This part is the face, chin and front crown of a small desk robot, and carries everything that faces the user. 10,000 a year, indoors. Sizes in mm from the centre plane, the axle and the floor.
- Outline: 78 wide, face 46 ahead, underside 15.5 up, crown 156 up. A rear shell meets it 18 behind the axle.
- A panel on each side and a top panel 61 wide fill its openings, and their flanges back its edges.
- Chassis: two tubular pillars at ±20, 134.2 up, ending 29.2 ahead, with screws from behind; two M3 threads in its feet at ±9, 14 ahead, 18.3 up.
- Window 61 x 32 x 1.5, centred 115.5 up, before a display with 51 x 28 glass.
- Microphone ports 8 across at ±22.5, 90.3 up.
- Loudspeaker of 50, centred 61 up, under a ring 56 across with six studs on a 53 circle. The speaker's gasket lies flat behind them.
- USB-C socket, 8.94 x 3.26, square to the chin, 50° below level, with a charge light beside it.
- Screwed on from behind: the display at ±28.5, 12 above and below its centre; a cup round the loudspeaker at ±30.3, 19.5 above and below its centre; the microphones' board at ±12.5, 96 up.
- Takes a 20 N fingertip.

Nearly every neighbour is fitted along one direction, front to back, so I mould the shell in ABS with its draw that way. Walls are 2.2 mm with 1° of draft outside. Slides are needed only for the floor's countersinks and the rims.

The USB opening lies at 50° to the draw. Its walls flare by 53° both inward and outward from a 9.4 x 3.7 throat, so both mould halves clear it without another slide. Beside it the chin thins to 1 mm, and the charge light glows through.

The ring's studs pass a 2.5 mm ledge into counterbores 1 mm deep, so that their heads end flush under the speaker's gasket. The window sits in a recess of its own thickness. The display opening behind it widens at 45° toward the viewer, so its edge doesn't hide the picture from the side.

Two bosses enter the chassis's pillars by 1.2 mm and locate the top before the screws go in.

CAD program (FreeCAD, mm):

```python
"""Front shell."""

import FreeCAD as App
import Part
from FreeCAD import Vector
from math import cos, radians, sin, tan

X, Y, Z = Vector(1, 0, 0), Vector(0, 1, 0), Vector(0, 0, 1)
SIDES = (1, -1)
HALF_W, HALF_D, BOTTOM, TOP, EDGE_R = 39, 46, 15.5, 156, 7
WALL = 2.2
SKIN_DRAFT = 1
DRAFT = 0.6
SHOULDER = [(28, 40), (48, 28), (20, 21)]  # radius and turn of each arc
CHIN_R = 26
SPLIT = 18  # the band parts where the crown meets the rear shoulder
SIDE_SEAM, FLANGE_LAP = 6.7, 1.5
FLANGE_X = 35.5
REBATE_X = 37.5
BACKING_Z = (52, 114)
LEAD_IN = (0.3, 1.5)
LID_W, LID_CORNER = 61.4, 5
LID_END = (40.3, 138.8, 38)  # y, z and slope of the end
INNER_FACE = WALL - HALF_D
WINDOW, WINDOW_R, WINDOW_T, WINDOW_Z = (61, 32), 6, 1.5, 115.5
APERTURE, APERTURE_Y, APERTURE_LAND, GASKET_W = (45, 24.4), -42.1, 0.5, 3.1
PORT_D, PORT_X, PORT_Z = 8, 22.5, 90.3
SPEAKER_Z = 61
SURROUND_D = 56
GRILLE_D = 49.6
GRILLE_Y, LEDGE_Y, STUDS, STUD_R, STUD_D, STUD_HEAD = -44.1, (-43, -40.5), 6, 26.5, 1.8, (3, 1)
USB_ANGLE, USB_OPENING, USB_THROAT = 50, (9.4, 3.7), 0.4
USB_SHELL = (8.94, 3.26, 7.5)  # USB Type-C receptacle, upright
RIB = 1.3
PILLARS = [(s * 20, 134.2) for s in SIDES]
PILLAR_Y = -28
PILLAR_PILOT = 13.2
FEET, FOOT_Z = [(s * 9, -14) for s in SIDES], 18.33
LANE_X = 21
LANE_W = 8.4
SMALL = 2.2
LARGE = 2.9
PILOT = {SMALL: 1.75, LARGE: 2.3}
BOSS = {SMALL: 5, LARGE: 6}
FOAM_T = 2
THIN_FOAM_T = 1
SQUEEZE = 0.7
SQUEEZED = SQUEEZE * FOAM_T
PCB_T = 1.6
CHARGE_SPAN = (-6.6, 4)
CHARGE_DEEP = 0.15 + USB_SHELL[2]
CHARGE_SEAT_X = 12
CHARGE_NOTCH = (1.8, 1.2)
LIGHT_AT = (8.6, 0)
LIGHT_D = 3
LIGHT_WALL = 1
GLASS = (51, 28, 2)
DISPLAY_HOLES = [(s * 28.5, t * 12) for s in SIDES for t in SIDES]
DISPLAY_BOSS_D = 4.6
DISPLAY_Y = APERTURE_Y + SQUEEZE * THIN_FOAM_T + GLASS[2]
SPEAKER_D = 50
CUP_R = 28
CUP_W = 65.6
CUP_FLANK = 60
CUP_EARS = [(s * 30.3, t * 19.5) for s in SIDES for t in SIDES]
CUP_Y = LEDGE_Y[1] + SQUEEZED
BOOT_NOSE_D = 12.6
BOOT_NECK = 2
BAR_Y = -38.6
BAR_HOLES = [(s * 12.5, 5.7) for s in SIDES]


def slope(angle):
    return tan(radians(angle))


def plane(origin, x_dir, z_dir):
    return App.Placement(origin, App.Rotation(x_dir, z_dir.cross(x_dir), z_dir, "ZXY"))


def rearward(x, y, z):
    return plane(Vector(x, y, z), -X, Y)


def forward(x, y, z):
    return plane(Vector(x, y, z), X, -Y)


def line(a, b):
    return Part.LineSegment(a, b).toShape()


def rounded(corners):
    """A closed outline in XY; each corner has its x, y and radius."""
    points = [Vector(x, y, 0) for x, y, r in corners]
    bends = []
    for k, p in enumerate(points):
        r = corners[k][2]
        u = (points[k - 1] - p).normalize()
        v = (points[(k + 1) % len(points)] - p).normalize()
        half = u.getAngle(v) / 2
        reach = r / tan(half)
        middle = p + (u + v).normalize() * (r / sin(half) - r)
        bends.append((p + u * reach, middle, p + v * reach))
    edges = []
    for k, (start, middle, end) in enumerate(bends):
        edges.append(line(bends[k - 1][2], start))
        if corners[k][2] > 0:
            edges.append(Part.Arc(start, middle, end).toShape())
    return Part.Wire(edges)


def rectangle(w, h, r=0, grow=0):
    x, y = w / 2 + grow, h / 2 + grow
    r = r + grow if r else 0
    return rounded([(-x, -y, r), (x, -y, r), (x, y, r), (-x, y, r)])


def slot(w, h, grow=0):
    r = h / 2 + grow
    x = (w - h) / 2
    return Part.Wire([
        line(Vector(-x, -r, 0), Vector(x, -r, 0)),
        Part.Arc(Vector(x, -r, 0), Vector(x + r, 0, 0), Vector(x, r, 0)).toShape(),
        line(Vector(x, r, 0), Vector(-x, r, 0)),
        Part.Arc(Vector(-x, r, 0), Vector(-x - r, 0, 0), Vector(-x, -r, 0)).toShape(),
    ])


def prism(outline, place, length):
    solid = Part.Face(outline).extrude(Z * length)
    solid.Placement = place
    return solid


def pin(at, way, length, d, draft=0.0):
    """A round feature, d across at its start, that widens along its way by the draft."""
    if draft:
        return Part.makeCone(d / 2, d / 2 + length * slope(draft), length, Vector(at), way)
    return Part.makeCylinder(d / 2, length, Vector(at), way)


def flare(outline, size, place, length, draft=DRAFT):
    """Extrudes an outline from its narrow end, so that it widens by the draft."""
    narrow = outline(*size)
    wide = outline(*size, grow=length * slope(draft))
    wide.translate(Z * length)
    solid = Part.makeLoft([narrow, wide], True, True)
    solid.Placement = place
    return solid


def pilot(top, way, screw, deep):
    return [
        pin(top, way, deep, PILOT[screw], -DRAFT),
        pin(top, way, 0.5, PILOT[screw] + 0.6, -45),
    ]


def floor_z(y):
    return BOTTOM + abs(y - SPLIT) * slope(SKIN_DRAFT)


def chin_centre():
    y = CHIN_R - HALF_D
    return y, floor_z(y) + CHIN_R / cos(radians(SKIN_DRAFT))


def usb_plane(deep=0.0):
    """Square to the chin at the charging port, so deep under the skin."""
    out = Vector(0, -cos(radians(USB_ANGLE)), -sin(radians(USB_ANGLE)))
    return plane(Vector(0, *chin_centre()) + out * (CHIN_R - deep), X, out)


def side_arc(x, y, z, r, start, end):
    """An arc about y and z in the side view at x."""
    angles = [radians(a) for a in (start, (start + end) / 2, end)]
    return Part.Arc(*[Vector(x, y + r * cos(a), z + r * sin(a)) for a in angles]).toShape()


def half_profile(inset, x):
    """The side view of the front part of the body, so far inside the skin."""
    reach, rise, turned = 0, 0, 0
    for r, turn in SHOULDER:
        reach += r * (cos(radians(turned)) - cos(radians(turned + turn)))
        rise += r * (sin(radians(turned + turn)) - sin(radians(turned)))
        turned += turn
    shoulder_z = TOP - abs(reach - HALF_D - SPLIT) * slope(SKIN_DRAFT) - rise
    face, skin_t = inset - HALF_D, inset / cos(radians(SKIN_DRAFT))
    chin_y, chin_z = chin_centre()
    chin = side_arc(x, chin_y, chin_z, CHIN_R - inset, 270 - SKIN_DRAFT, 180)
    edges = [chin, line(Vector(x, face, chin_z), Vector(x, face, shoulder_z))]
    y, z, angle = face, shoulder_z, 180
    for r, turn in SHOULDER:
        r -= inset
        y -= r * cos(radians(angle))
        z -= r * sin(radians(angle))
        edges.append(side_arc(x, y, z, r, angle, angle - turn))
        angle -= turn
        y += r * cos(radians(angle))
        z += r * sin(radians(angle))
    points = [Vector(x, y, z), Vector(x, SPLIT, TOP - skin_t), Vector(x, SPLIT, BOTTOM + skin_t), chin.Vertexes[0].Point]
    edges += [line(a, b) for a, b in zip(points, points[1:])]
    return Part.Face(Part.Wire(edges))


def band(inset, x0=-60, x1=60):
    """The side view, so far inside the skin, drawn across from x0 to x1."""
    return half_profile(inset, x0).extrude(X * (x1 - x0))


def skin(inset=0.0):
    """The front part of the body as one solid, so far inside the skin."""
    half = HALF_W - inset
    body = band(inset, -half, half)
    edges = [e for e in body.Edges
             if abs(abs(e.CenterOfMass.x) - half) < 0.01 and abs(e.CenterOfMass.y - SPLIT) > 0.01]
    return body.makeFillet(EDGE_R - inset, edges)


def lid_room():
    """The top panel's outline, square to the shoulder at its end; it widens toward the split as draft."""
    y, z, lean = LID_END
    out = Vector(0, -cos(radians(lean)), sin(radians(lean)))
    spread, length, widest = slope(3), 75, LID_W / 2
    half = widest - (y + SPLIT) * slope(DRAFT) - 0.3
    outline = rounded([
        (-half, 0, LID_CORNER),
        (half, 0, LID_CORNER),
        (half + spread * length, length, 0),
        (-half - spread * length, length, 0),
    ])
    room = prism(outline, plane(Vector(0, -y, z) - out * 70, X, out), 90)
    tip = widest - length * slope(DRAFT)
    sides = Part.makePolygon([
        Vector(-widest, SPLIT, 0),
        Vector(widest, SPLIT, 0),
        Vector(tip, SPLIT - length, 0),
        Vector(-tip, SPLIT - length, 0),
        Vector(-widest, SPLIT, 0),
    ])
    return room.common(Part.Face(sides).extrude(Z * (TOP + 20))).cut(band(4))


def side_room(side):
    """The opening that a side panel fills."""
    return band(SIDE_SEAM, *sorted((side * FLANGE_X, side * 60)))


def rebate(inset, mouth):
    """The room behind the shell's rim that the side panels' flanges fill; it narrows from its mouth at the split as draft."""
    half = [(REBATE_X - abs(y - SPLIT) * slope(0.55), y) for y in (-HALF_D, SPLIT - LEAD_IN[1])]
    half.append((REBATE_X + mouth, SPLIT))
    points = [Vector(x, y, 0) for x, y in half] + [Vector(-x, y, 0) for x, y in half[::-1]]
    room = Part.Face(Part.makePolygon(points + points[:1])).extrude(Z * TOP)
    return room.common(band(inset))


def shell():
    """The bare wall of the shell, with the ribs that back the side panels' flanges."""
    ribs = []
    for side in SIDES:
        for z in BACKING_Z:
            for x0, x1, tip in ((FLANGE_X - 1.6, FLANGE_X - 0.2, 36.5), (FLANGE_X - 0.8, 38, 41.3)):
                size = (x1 - x0, 8 if tip < 40 else 2.4)
                ribs.append(flare(rectangle, size, forward(side * (x0 + x1) / 2, -tip, z), 9))
    ribs = ribs[0].fuse(ribs[1:]).common(skin(WALL / 2))

    # lead-in for the top panel's flanges
    half = HALF_W - EDGE_R - 0.02
    lead_in = Part.Face(Part.makePolygon([
        Vector(-half, SPLIT, TOP - WALL + LEAD_IN[0]),
        Vector(-half, SPLIT, TOP - WALL - LEAD_IN[0]),
        Vector(-half, SPLIT - 2 * LEAD_IN[1], TOP - WALL - LEAD_IN[0]),
        Vector(-half, SPLIT, TOP - WALL + LEAD_IN[0]),
    ])).extrude(X * (2 * half))

    part = skin()
    for room in (
        skin(WALL),
        side_room(1),
        side_room(-1),
        lid_room(),
        rebate(SIDE_SEAM - FLANGE_LAP - 0.3, LEAD_IN[0]),
        lead_in,
    ):
        part = part.cut(room)
    return part.fuse(ribs)


def window_outline(grow):
    return prism(rectangle(*WINDOW, WINDOW_R, grow), rearward(0, -HALF_D - 4, WINDOW_Z), 14)


def cup_outline(inset=0.0, grow=0):
    """The speaker cup's rim: two arcs, four flanks that clear the microphones, and two upright sides."""
    inset -= grow
    r, x, c, s = CUP_R - inset, CUP_W / 2 - inset, cos(radians(CUP_FLANK)), sin(radians(CUP_FLANK))
    y, corner = (r - x * c) / s, 4 - inset
    return rounded([
        (x, -y, corner),
        (x, y, corner),
        (0, r / s, r),
        (-x, y, corner),
        (-x, -y, corner),
        (0, -r / s, r),
    ])


def stud_spots():
    return [(STUD_R * cos(radians(k * 360 / STUDS)), SPEAKER_Z + STUD_R * sin(radians(k * 360 / STUDS))) for k in range(STUDS)]


def charge_spot(up, deep=0.0):
    """y and z of a point so far up the charge board, and so deep behind its front face."""
    spot = usb_plane(CHARGE_DEEP + deep).multVec(Vector(0, up, 0))
    return spot.y, spot.z


def light_pocket(d=LIGHT_D, wall=LIGHT_WALL):
    """Thins the chin in front of the charge light, which glows through it."""
    at = usb_plane(wall).multVec(Vector(*LIGHT_AT, 0)) - Y * 3
    return pin(at, Y, 9, d, DRAFT).common(band(wall))


def make_front_shell():
    stop = CHARGE_SPAN[1] - CHARGE_NOTCH[1] + 0.1
    # the charge board lies on the seats' slopes, and their stops stand in its notches
    (foot_y, foot_z), (top_y, top_z) = charge_spot(CHARGE_SPAN[0]), charge_spot(stop, PCB_T)
    side_view = [
        (foot_y, BOTTOM),
        (foot_y, foot_z),
        charge_spot(stop),
        (top_y, top_z),
        (-HALF_D, top_z + 0.3),
        (-HALF_D, BOTTOM),
        (foot_y, BOTTOM),
    ]
    wedge = Part.Face(Part.makePolygon([Vector(-HALF_W, y, z) for y, z in side_view])).extrude(X * (2 * HALF_W))
    seats = [flare(rectangle, (1.05, 16), forward(side * CHARGE_SEAT_X, foot_y, top_z + 1 - 8), 20).common(wedge)
             for side in SIDES]

    # a rib backs the gasket under the cup's rim
    rim = flare(cup_outline, (0.05,), forward(0, LEDGE_Y[1], SPEAKER_Z), 5)
    rim = rim.cut(flare(cup_outline, (RIB,), rearward(0, LEDGE_Y[1] - 5, SPEAKER_Z), 5))
    inside = [
        pin((0, LEDGE_Y[1], SPEAKER_Z), -Y, 5, SURROUND_D + 4, DRAFT),
        window_outline(1.3).cut(band(2 * WINDOW_T)),
        flare(rectangle, (APERTURE[0] + 2 * GASKET_W, APERTURE[1] + 2 * GASKET_W, 1 + GASKET_W),
              forward(0, APERTURE_Y, WINDOW_Z), 3),
    ]
    for x, z in CUP_EARS:
        inside.append(pin((x, CUP_Y, SPEAKER_Z + z), -Y, 7, BOSS[SMALL], DRAFT))
    for side in SIDES:
        inside.append(pin((side * PORT_X, INNER_FACE + BOOT_NECK, PORT_Z), -Y, 4, BOOT_NOSE_D + 2.3, DRAFT))
    for x, z in BAR_HOLES:
        inside.append(pin((x, BAR_Y, PORT_Z + z), -Y, 7, BOSS[SMALL], DRAFT))
    for x, z in PILLARS:
        inside.append(pin((x, PILLAR_Y, z), -Y, 16, BOSS[LARGE], DRAFT))
    inside += seats
    for side in SIDES:  # fences keep the leads in their lanes
        for edge in SIDES:
            x = side * LANE_X + edge * (LANE_W + RIB) / 2
            inside.append(flare(rectangle, (0.95, 5), forward(x, 6, FOOT_Z + 1.7 - 2.5), 38, 0.55))
    inside = rim.fuse(inside).common(skin(WALL / 2))

    part = shell().fuse(inside)

    # Flat seat of the display's gasket, and the display's bosses
    seat = rectangle(APERTURE[0] + 2 * GASKET_W + 0.3, APERTURE[1] + 2 * GASKET_W + 0.3, 1.15 + GASKET_W)
    part = part.cut(prism(seat, rearward(0, APERTURE_Y, WINDOW_Z), 1.5))
    part = part.fuse([pin((x, DISPLAY_Y, WINDOW_Z + z), -Y, 3.8, DISPLAY_BOSS_D, DRAFT) for x, z in DISPLAY_HOLES])

    # Window recess, and the aperture behind it, which opens at 45 degrees toward the viewer
    part = part.cut(window_outline(0.1).cut(band(WINDOW_T)))
    place = forward(0, APERTURE_Y - APERTURE_LAND, WINDOW_Z)
    part = part.cut(prism(rectangle(*APERTURE, 1), place, -APERTURE_LAND))
    part = part.cut(flare(rectangle, (*APERTURE, 1), place, 2, 45))

    # Recess for the surround, collar under the grille, sound opening
    part = part.cut(pin((0, LEDGE_Y[0], SPEAKER_Z), -Y, 4, SURROUND_D + 0.3, DRAFT))
    part = part.fuse(pin((0, GRILLE_Y, SPEAKER_Z), Y, 2, GRILLE_D - 0.2))
    part = part.cut(pin((0, GRILLE_Y, SPEAKER_Z), Y, 4, SPEAKER_D - 5, DRAFT))
    cuts = []
    for x, z in stud_spots():  # the surround's studs are staked flush into the counterbores
        cuts.append(pin((x, LEDGE_Y[0], z), Y, 2, STUD_D + 0.1))
        cuts.append(pin((x, LEDGE_Y[1], z), -Y, STUD_HEAD[1], STUD_HEAD[0] + 0.1))
    for side in SIDES:  # port, with the seat of its mesh and boot
        cuts.append(pin((side * PORT_X, -HALF_D, PORT_Z), Y, WALL, PORT_D))
        cuts.append(pin((side * PORT_X, INNER_FACE, PORT_Z), -Y, 0.5, PORT_D + 1, -45))
        cuts.append(pin((side * PORT_X, INNER_FACE, PORT_Z), Y, BOOT_NECK, BOOT_NOSE_D + 0.1, 2))

    # Charging port: the socket's mouth stands in the throat, 0.15 under the skin, and the plug's grip stays outside
    throat = usb_plane(USB_THROAT)
    out = throat.Rotation.multVec(Z)
    for way, deep in ((out, 1), (-out, WALL + 0.6)):
        cuts.append(flare(slot, USB_OPENING, plane(throat.Base, X, way), deep, USB_ANGLE + 3))
    cuts.append(light_pocket())

    # Pilots, and countersinks in the floor
    for x, z in CUP_EARS:
        cuts += pilot((x, CUP_Y, SPEAKER_Z + z), -Y, SMALL, 5.2)
    for x, z in BAR_HOLES:
        cuts += pilot((x, BAR_Y, PORT_Z + z), -Y, SMALL, 5.6)
    for x, z in DISPLAY_HOLES:
        cuts += pilot((x, DISPLAY_Y, WINDOW_Z + z), -Y, SMALL, 5.6)
    for x, z in PILLARS:
        cuts += pilot((x, PILLAR_Y, z), -Y, LARGE, PILLAR_PILOT)
    for x, y in FEET:
        cuts.append(pin((x, y, BOTTOM), Z, 4, 3.4))
        cuts.append(pin((x, y, floor_z(y) + 1.66), -Z, 2, 3.4, 45))
    for tool in cuts:
        part = part.cut(tool)
    return part.removeSplitter()


result = make_front_shell()
Part.show(result)
```
